At each cut a spring plunger comes down with 0.8 N on bare glass, 0.125 mm thick, and bends it until it snaps at a nick; this pad is the plunger's soft face. It is glued in the plunger's end, which measures 6 × 11 mm, on a floor sunk 0.5 mm, and has to stand 1 mm proud; the glass lies either 2.6 mm ahead of the end's centre or 0.6 mm behind it, crossing its short way, between clamps 10 mm apart. Yearly need: 20,000, for at least 40,000 cuts each.

A bare metal face could scratch the glass and start a second crack, so the face is NBR rubber.

The pad is flat and of one thickness. I cut it from 1.5 mm sheet on a steel-rule die: 0.5 mm lies in the recess and 1 mm stands proud.

It is 7 mm long and centred between the two glass lines, so each lies 1.9 mm inside its ends. It is 3 mm wide, which keeps the bend near the nick and leaves 3.5 mm of free glass to each clamp. A wall of 1.4 mm remains for the recess on each long side. The corners are rounded to 1.3 mm, so that a small end mill can cut the recess to match.

The model, in CadQuery:

```python
"""Anvil pad. The origin is the middle of the glued face, 1 mm ahead of the centre of the plunger's end."""

import cadquery as cq

ANVIL_PAD = (3, 7)
ANVIL_PAD_T = 1.5

result = (
    cq.Workplane("XY")
    .rect(*ANVIL_PAD)
    .extrude(ANVIL_PAD_T)
    .edges("|Z")
    .fillet(1.3)
)
```
